In a Ø125 cylinder, air at up to 8 bar (9.8 kN) must turn a pinion that crosses the middle: module 3, 16 teeth, 25° pressure angle, pitch radius 24, teeth 70 high. The part wanted moves 56.5 mm outward along the bore; at its inner end an opposing piston's inner face stands 75 mm beyond the pinion's axis, and at its outer end the cylinder's cover begins 169.5 mm from that axis. It carries an O-ring 116 × 5, a guide band 8 wide and 1.5 thick, and a nylon plate 69.9 × 13.9 with round ends, whose flat lies 58.5 from the bore's axis and whose middle is 27 past the pinion at the inner end. Seven spring cartridges up to Ø29, one central and six on Ø73, may later press on its outer face; 1,000 are made a year.

Crown and rack in one casting save a joint that would carry the full 9.8 kN. I use A356, gravity cast in a die that parts along the rack's middle, then turn the crown and cut the teeth.

The stroke is six tooth pitches of 9.42. Ten gaps keep the pinion in mesh at both ends, and the last gap lies at the rack's tip, so the piston can be wound in. The arm is 143 long and ends about 9 mm short of the opposing piston.

The teeth push the arm outward with 9.8 × tan 25° = 4.6 kN. Behind the rack a 12 mm web leads this to a 22 mm wide shoe with the plate's pocket. The crown is Ø124.4, so its metal stays off the bore. It is 30 thick, and the seven pockets, 21 deep, leave at least 9. Fatigue of the teeth is still to be tested.

The model, in CadQuery:

```python
"""Piston. The bore's axis is x, and outward is +x. At the inner end of the stroke the pinion's axis stands at x = -77, parallel to z, and one of its teeth points straight at the rack."""

import math
import cadquery as cq

BLEND = 4
LEAD_IN = 1
BORE = 125
MODULE, TEETH, PRESSURE_ANGLE, BACKLASH, FACE_W = 3, 16, 25, 0.2, 70  # at 8 bar 75 MPa at the root of one rack tooth; at each stop two share it
PITCH_R, TOOTH_PITCH = MODULE * TEETH / 2, math.pi * MODULE
PISTON_D, PISTON_AT, CROWN_T = 124.4, 77, 30
CROWN = [(PISTON_D - 2 * LEAD_IN, CROWN_T), (PISTON_D, CROWN_T - LEAD_IN), (PISTON_D, LEAD_IN), (PISTON_D - 2 * LEAD_IN, -2 * LEAD_IN)]
RACK_L, RACK_PAD_AT, RACK_GAPS, RACK_FILLET = 143, -55, range(-7, 3), 0.75  # a rack ends in a gap, so that it winds into mesh
RACK_TIP, RACK_ROOT = PITCH_R - MODULE, PITCH_R + 1.25 * MODULE
ARM_FACE, ARM_BACK, ARM_WEB, SHOE_AT, SHOE_BACK, SHOE_W = 23.5, 37, 12, 50, 60.5, 22
GUSSET_L, GUSSET_TOE = 48, 12
POCKET_D, POCKET_PCD, POCKET_DEPTH = 31, 73, 21  # take the cartridges of the spring-return version
CORING_D, CORING_PCD = 10, 97
BAND_T, BAND_FLOAT, PISTON_BAND_AT, PISTON_RING_AT = 1.5, 0.1, 4, 21
PLATE_L, PLATE_W, PLATE_FLOOR, PLATE_AT, GUIDE_PLAY = 70, 14, 58.5, -104, 0.1
PISTON_BAND = (BORE - GUIDE_PLAY - 2 * BAND_T, BORE - GUIDE_PLAY, 8)  # bore, outside, height
PISTON_RING = (116, 5)
SLIDING, GROOVE_WIDE = 0.88, 1.25  # depth of the O-ring's groove, from the bore, and its width, in cords
DIE_DRAFT = 2
DIE_FILLET = 2
ROOT_FILLET = 1.5


def lean(height, angle=DIE_DRAFT):
    """How far a drafted wall draws in over this height."""
    return height * math.tan(math.radians(angle))


def turned(*corners):
    """A round piece along the x axis, from the corners of half its section as (diameter, height)."""
    return cq.Workplane("XZ").polyline([(z, -d / 2) for d, z in corners]).close().revolve(360, (0, 0, 0), (1, 0, 0))


def hoop(inner, outer, z0, z1):
    return turned((inner, z0), (outer, z0), (outer, z1), (inner, z1))


def groove_sizes(bore, ring, z, depth):
    """Root diameter and flanks of the groove for an O-ring that seals outward against a bore."""
    return bore - 2 * depth * ring[1], z - GROOVE_WIDE * ring[1] / 2, z + GROOVE_WIDE * ring[1] / 2


def ring_groove(bore, ring, z, depth):
    root, z0, z1 = groove_sizes(bore, ring, z, depth)
    return hoop(root, bore + 2, z0, z1)


def band_groove(band, z):
    return hoop(band[0], band[1] + 2, z - BAND_FLOAT, z + band[2] + BAND_FLOAT)


def polar(r, angle):
    return r * math.cos(math.radians(angle)), r * math.sin(math.radians(angle))


def on_circle(pcd, count, start):
    return [polar(pcd / 2, start + k * 360 / count) for k in range(count)]


def cartridge_pockets(depth):
    """The cores that reach into the piston from its crown: seven pockets, and six small ones that even out the wall."""
    cores = cq.Workplane("YZ", origin=(CROWN_T, 0, 0))
    for d, places in ((POCKET_D, [(0, 0), *on_circle(POCKET_PCD, 6, 30)]), (CORING_D, on_circle(CORING_PCD, 6, 0))):
        cone = cq.Solid.makeCone(d / 2 - lean(depth), d / 2 + lean(BLEND), depth + BLEND, cq.Vector(0, 0, -depth))
        core = cq.Workplane(obj=cone).edges("<Z").fillet(DIE_FILLET).val()
        cores = cores.add(
            cq.Workplane("YZ", origin=(CROWN_T, 0, 0)).pushPoints(places).eachpoint(lambda loc: core.moved(loc), True)
        )
    return cores


def parted_block(x0, x1):
    """What lies between two faces across x that are drafted both ways from the parting at z = 0."""
    return (
        cq.Workplane("XZ")
        .polyline([(x0, 0), (x0 + lean(BORE), -BORE), (x1 - lean(BORE), -BORE), (x1, 0), (x1 - lean(BORE), BORE), (x0 + lean(BORE), BORE)])
        .close()
        .extrude(BORE, both=True)
    )


def arm_section(face):
    """Rack, web and shoe. face: how far the rack's face lies from the axis, at the parting and at its edges."""
    edge, web, shoe = FACE_W / 2, ARM_WEB / 2, SHOE_W / 2
    half = [(face[1], edge), (ARM_BACK, edge), (ARM_BACK + lean(edge - web), web), (SHOE_AT - lean(shoe - web), web), (SHOE_AT, shoe), (SHOE_BACK - lean(shoe), shoe)]
    points = [(-face[0], 0), *[(-y, z) for y, z in half], (-SHOE_BACK, 0), *[(-y, -z) for y, z in half[::-1]]]
    return (
        cq.Sketch()
        .polygon([*points, points[0]])
        .vertices()
        .filter(lambda v: v.X < 1 - ARM_BACK and abs(v.Y) > 1)
        .fillet(DIE_FILLET)
        .reset()
    )


def piston_blank(crown, pad):
    """Crown, arm and the raised pad for the teeth, inside the turned outline crown. The arm reaches to -x on the -y side."""
    # the gusset
    outline = cq.Wire.makePolygon(
        [cq.Vector(-GUSSET_L, -RACK_ROOT, 0), cq.Vector(BLEND, -RACK_ROOT, 0), cq.Vector(BLEND, GUSSET_TOE, 0)], close=True
    )
    drawn_in = outline.offset2D(-lean(ARM_WEB / 2), "intersection")[0].translate(cq.Vector(0, 0, -ARM_WEB / 2))
    gusset = (
        cq.Workplane("XY")
        .add(outline)
        .toPending()
        .extrude(ARM_WEB / 2, taper=DIE_DRAFT)
        .union(cq.Workplane(obj=cq.Solid.makeLoft([outline, drawn_in])))
        .cut(cq.Workplane("XY").box(BORE, BORE, BORE, centered=(False, True, True)))
    )
    arm = (
        cq.Workplane("YZ")
        .placeSketch(arm_section((ARM_FACE, ARM_FACE + lean(FACE_W / 2))))
        .extrude(-RACK_L)
        .union(gusset)
        .edges(cq.selectors.BoxSelector((-GUSSET_L, -RACK_ROOT, -ARM_WEB), (1, 1 - ARM_FACE, ARM_WEB), boundingbox=True))
        .fillet(DIE_FILLET)
    )

    # the arm's outline on the back of the crown
    ridge = -lean(PISTON_D / 2)
    r = PISTON_D / 2
    blank = (
        parted_block(ridge, 2 * CROWN_T)
        .union(arm)
        .edges(cq.selectors.BoxSelector((-BLEND, -r, -r), (0, r, r), boundingbox=True))
        .fillet(ROOT_FILLET)
    )

    # the pad ends in a drafted slope at 45 degrees
    slope = parted_block(0, 2 * BORE).rotate((0, 0, 0), (0, 0, 1), 225).translate((RACK_PAD_AT - RACK_TIP, 0, 0))
    raised = cq.Workplane("YZ").placeSketch(arm_section(pad)).extrude(-RACK_L).intersect(slope)

    return (
        blank.union(raised)
        .intersect(parted_block(-RACK_L, BORE))
        .intersect(turned((0, crown[0][1]), *crown, (crown[-1][0], -RACK_L - 1), (0, -RACK_L - 1)))
        .cut(cartridge_pockets(POCKET_DEPTH))
    )


gap = (TOOTH_PITCH + BACKLASH) / 4
wide, narrow = gap + lean(PITCH_R - RACK_TIP, PRESSURE_ANGLE), gap - lean(RACK_ROOT - PITCH_R, PRESSURE_ANGLE)
gaps = (
    cq.Sketch()
    .push([(k * TOOTH_PITCH - PISTON_AT, 0) for k in RACK_GAPS])
    .polygon([(-narrow, -RACK_ROOT), (narrow, -RACK_ROOT), (wide, -RACK_TIP), (-wide, -RACK_TIP), (-narrow, -RACK_ROOT)])
    .reset()
    .vertices("<Y")
    .fillet(RACK_FILLET)
    .reset()
)
plate_seat = (
    cq.Workplane("XZ", origin=(PLATE_AT, -PLATE_FLOOR, 0))
    .slot2D(PLATE_L, PLATE_W)
    .extrude(SHOE_BACK - PLATE_FLOOR)
)

piston = (
    piston_blank(CROWN, (RACK_TIP, RACK_TIP))
    .cut(ring_groove(BORE, PISTON_RING, PISTON_RING_AT, SLIDING))
    .cut(band_groove(PISTON_BAND, PISTON_BAND_AT))
    .cut(cq.Workplane("XY").placeSketch(gaps).extrude(FACE_W / 2, both=True))
    .cut(plate_seat)
)

result = piston
```
